Four finger drives stand side by side on the chassis of a prosthetic hand. This part keeps their fronts from lifting and closes the gaps between them against crumbs.

- Datum: middle finger's centreline x = 0, wrist plane y = 0, top of the chassis ribs z = 0.
- Knuckles (x, y, splay): −23, −90.5, −4°; 0, −91, 0°; 23, −90.5, 5.5°; 45.5, −89.5, 10°.
- From 11 mm behind its knuckle, each housing is 13.2 mm wide. Its top is at z = 9.5. From 14 mm behind the knuckle, both its top edges have 2 mm bevels at 45°. Toward the knuckle these run out in a cone, which ends 11.5 mm behind it.
- Bent by 90°, each finger reaches 8 mm behind its knuckle, at the bar's height.
- Along each drive's centreline slide a 5 mm wide lug, up to z = 10.5, and a 1.5 mm link, up to z = 11.3.
- The ribs have M3 threads at y = −76.6, x = −11, 10.8 and 32.4.
- Behind y = −76 a cover's underside lies at z = 13.
- Load: 75 N toward the chassis, 26 mm in front of each knuckle. It tips the housing about a line 4 mm behind the knuckle, so that all behind this line tends to lift. Two small screws 24 mm behind the knuckle help to hold it.
- Sweat reaches it. 150 a year.

One bar across all four housings needs only the three threads that the ribs offer. It is milled from 6061-T6 and anodised against sweat.

Three 5.6 mm posts stand on the ribs and carry the clamping force of countersunk M3 screws. The bar's underside is then at z = 9.6, 0.1 mm above the housings: it doesn't squeeze them, so the bores inside keep their shape, but it stops them only after 0.1 mm of lift. Until then each housing's two small screws hold it alone, with 75 N × 30 mm / 20 mm = 113 N between them. That is 56 N each, and an M2 screw of even the softest stainless class, 50, yields only at about 2.07 mm² × 210 N/mm² = 435 N. So they hold, and the bar is the reserve behind them.

The plate is 2.9 mm thick, with its top at z = 12.5, under the cover. Stepped grooves along each drive clear the lug by 0.35 mm a side and the link by 0.5 mm a side. Over the link only 0.9 mm of metal is left. That is the weakest place, and the one to watch in a load test.

Walls 1.5 mm thick hang between neighbouring housings, 0.15 mm clear of them, and close most of each gap without another part. Straight walls would miss the housings' bevels: a three-cornered hole would stay open at the top of each wall's two sides, six in all, and let crumbs of about 1.3 mm through. So the walls widen at 45° by 2 mm a side over their top 2 mm. That leaves about 0.18 mm to the bevels, and a housing that lifts still meets the bar's flat underside first.

The model, in build123d:

```python
"""Knuckle bar. Keeps the fronts of the drive housings from lifting; walls on its legs close the palm between them, up into the housings' bevels.

The top of the chassis ribs, z = 0 in the brief, is z = 19 here; x and y are the same."""

from build123d import *

LOW = (Align.CENTER, Align.CENTER, Align.MIN)
CUT = Mode.SUBTRACT
FINGERS = {"index": (-23, -90.5, -4), "middle": (0, -91, 0), "ring": (23, -90.5, 5.5), "little": (45.5, -89.5, 10)}  # knuckle x, y, splay
KNUCKLE_Z = 20.5
KNUCKLE_R = 8
LUG_SLOT = 5.1
LUG_TOP = 9
LINK_ROOM_Z = 10.1
CLEVIS_FLOOR = -8.4
HOUSING_W = 13.2
HOUSING_BEVEL = 2
BLOCK_END = -31
PALM_FRONT = -76
RIB_TOP = 19
BAR_SCREWS, BAR_POST_D, BAR_TOP, BAR_REAR = [(-11, -76.6), (10.8, -76.6), (32.4, -76.6)], 5.6, 31.5, -72.5
BAR_UNDER, BAR_WALL_X = KNUCKLE_Z + KNUCKLE_R + 0.1, (-13.7, -15.2)


def bore(at, along, d, depth, mode=CUT):
    """A round hole, or with Mode.ADD a boss, in the part being built."""
    with Locations(Plane(at, z_dir=along)):
        Cylinder(d / 2, depth, align=LOW, mode=mode)


def countersink(at, along, screw, depth):
    """Clearance hole and seat of an ISO 10642 screw whose head is flush with at."""
    bore(at, along, screw + 0.2, depth)
    with Locations(Plane(at, z_dir=along)):
        Cone(1.12 * screw, screw / 2, 0.62 * screw, align=LOW, mode=CUT)


def block(x, y, z, mode=Mode.ADD):
    """A box between pairs of coordinates."""
    with Locations((sum(x) / 2, sum(y) / 2, sum(z) / 2)):
        Box(abs(x[1] - x[0]), abs(y[1] - y[0]), abs(z[1] - z[0]), mode=mode)


def both(width):
    return -width / 2, width / 2


def outline(*corners, mode=Mode.ADD):
    """A polygon in the sketch being built, whichever way round its corners are listed."""
    area = sum(a[0] * b[1] - b[0] * a[1] for a, b in zip(corners, corners[1:] + corners[:1]))
    return Polygon(*(corners if area > 0 else corners[::-1]), align=None, mode=mode)


def nearest(sketch, *spots):
    return [sketch.vertices().sort_by_distance((*spot, 0))[0] for spot in spots]


FINGER_AT = {name: Pos(x, y, KNUCKLE_Z) * Rot(0, 0, splay - 90) for name, (x, y, splay) in FINGERS.items()}


def spot_of(place, x, y=0, z=0):
    return tuple((place * Pos(x, y, z)).position)


def wedge(first, second, front=-14.5, rear=BLOCK_END, play=0.05):
    """The room between two neighbouring drive housings."""
    side = HOUSING_W / 2 + play
    return [spot_of(FINGER_AT[name], x, y)[:2] for name, x, y in ((first, front, side), (second, front, -side), (second, rear, -side), (first, rear, side))]


edge = CLEVIS_FLOOR - 0.3
front = [spot_of(FINGER_AT[name], edge, y)[:2] for name, y in (("index", -8.6), ("index", 9), ("middle", -9), ("middle", 9), ("ring", -9), ("ring", 9), ("little", -6), ("little", 8))]
left, right, joint = front[0][0], front[-1][0], PALM_FRONT - 0.2
with BuildPart() as p:
    with BuildSketch(Plane.XY.offset(BAR_UNDER)) as plan:
        outline(*front, (right, joint), (46, joint), (42, BAR_REAR), (-17, BAR_REAR), (-21, joint), (left, joint))
        fillet(nearest(plan, front[0], front[-1]), 1.5)
        fillet(nearest(plan, (46, joint), (-21, joint)), 3.5)
    extrude(amount=BAR_TOP - BAR_UNDER)
    with BuildSketch(Plane.XY.offset(RIB_TOP)):
        for first, second in zip(FINGERS, list(FINGERS)[1:]):
            outline(*wedge(first, second, *BAR_WALL_X, 0.15))
    extrude(amount=BAR_UNDER - HOUSING_BEVEL - RIB_TOP)
    for first, second in zip(FINGERS, list(FINGERS)[1:]):  # the walls' tops widen into the housings' bevels
        for drop in (HOUSING_BEVEL, 0):
            with BuildSketch(Plane.XY.offset(BAR_UNDER - drop)):
                outline(*wedge(first, second, *BAR_WALL_X, 0.15 + drop - HOUSING_BEVEL))
        loft(ruled=True)
    for x, y in BAR_SCREWS:
        bore((x, y, RIB_TOP), (0, 0, 1), BAR_POST_D, BAR_UNDER - RIB_TOP, Mode.ADD)
        countersink((x, y, BAR_TOP), (0, 0, -1), 3, 20)
    for at in FINGER_AT.values():  # room for each nut's lug and link
        with Locations(at):
            block((-25, 0), both(LUG_SLOT + 0.6), (KNUCKLE_R - 1, LUG_TOP + 0.3), CUT)
            block((-25, 0), both(2.5), (KNUCKLE_R - 1, LINK_ROOM_Z), CUT)

result = p.part
```
